We need 300 housings a year for the hip joint of a powered leg. The leg's 20 mm shaft runs in two 6004 bearings (20 × 42 × 12 mm), and your part holds both of them in the machine's hip plate.

All positions are from the plate's inner face. One bearing's outermost face lies 10 mm inboard, the other's 34 mm outboard, and a 20 mm spacer sits between the inner rings. The plate is 6 mm of 6061 with a 52.05 mm hole, and four 5.5 mm holes on a 63 mm circle. Screws can be reached only from outboard.

The leg hangs on the inboard side. At worst it loads the inboard bearing with 8 kN across the axis, and tilts the housing with 180 N m about the plate's face. The joint swings 40° to and fro at every stride, indoors and under a cover.

The tilting moment settles the layout. I put a 74 mm flange, 10 mm thick, against the plate's inner face, and pass a 52 mm body through the plate's hole to centre it.

Four M5 threads go right through the flange and take screws from outboard. With the flange tilting about its edge, 180 N m puts up to about 1.7 kN on the most loaded screw, which 10 mm of thread in aluminium holds.

The part is turned from 6061-T6 and anodised with the fits masked. Each end has a seat of 41.99 mm diameter and 12 mm depth, so that the outer rings press in lightly. A 37 mm bore between them leaves shoulders 2.5 mm high and 20 mm apart, which matches the spacer. The bearings' middles are thus 32 mm apart.

At 8 kN the inboard seat carries 8,000 / (42 × 12) = 16 MPa, and the outboard one still has a 5 mm wall round it.

The weak spot is the inboard bearing itself. Your 8 kN is 1.6 times the static rating of a 6004, about 5 kN, so the worst load can dent its raceways. That leaves a static safety factor of 5 / 8 = 0.63, which is acceptable only if this slow joint may run a little rough. If it must stay smooth, a larger ball bearing won't do: a 6304 is 52 mm across, as wide as the whole body. The outboard 6004 is also just over its rating, at (180 − 8 × 4) / 28 = 5.3 kN. Both ends then need full-complement roller bearings of 20 × 42 × 16 mm (NCF 3004, over 20 kN static), each with the flange of its outer ring towards the shoulder. Their seats must be 16 mm deep, and the spacer 12 mm long. With their middles only 28 mm apart, the two loads rise to about 8.9 and 6.2 kN, still under half their rating. You have set the 6004s and the 20 mm spacer, so no change to the housing alone can cure this. The model below is drawn for them, with 12 mm seats and shoulders 20 mm apart. Please choose between a joint that may run rough and the roller bearings with their shorter spacer before the housings are made.

The model, in CadQuery:

```python
"""Hip housing. Origin on the plate's inner face."""

import cadquery as cq

LEAD_IN = 0.5
PLATE_X = 272
HIP_HOUSING = (52, 262, 306)
HIP_FLANGE = 74
HIP_BOLTS = 63
SEAT_GRIP = 0.01
BEARINGS = {"6801": (12, 21, 5), "6004": (20, 42, 12)}


def profile(*points):
    """The half section of a turned piece, as (diameter, z)."""
    return cq.Workplane("XZ").polyline([(d / 2, z) for d, z in points]).close()


def bearing_seat(size):
    """Diameter and depth of the bore that the outer ring is pressed into."""
    _, d, wide = BEARINGS[size]
    return d - SEAT_GRIP, wide


d, low, high = HIP_HOUSING[0], HIP_HOUSING[1] - PLATE_X, HIP_HOUSING[2] - PLATE_X
seat_d, wide = bearing_seat("6004")
housing = profile(
    (seat_d + 1, low), (HIP_FLANGE - 1, low), (HIP_FLANGE, low + LEAD_IN), (HIP_FLANGE, 0),
    (d, 0), (d, high - 1), (d - 2, high), (seat_d + 1, high), (seat_d, high - LEAD_IN),
    (seat_d, high - wide), (seat_d - 5, high - wide), (seat_d - 5, low + wide),
    (seat_d, low + wide), (seat_d, low + LEAD_IN),
).revolve(360, (0, 0), (0, 1))
housing = (
    housing.copyWorkplane(cq.Workplane("XY"))
    .polarArray(HIP_BOLTS / 2, 45, 360, 4)
    .hole(5)
)

result = housing
```
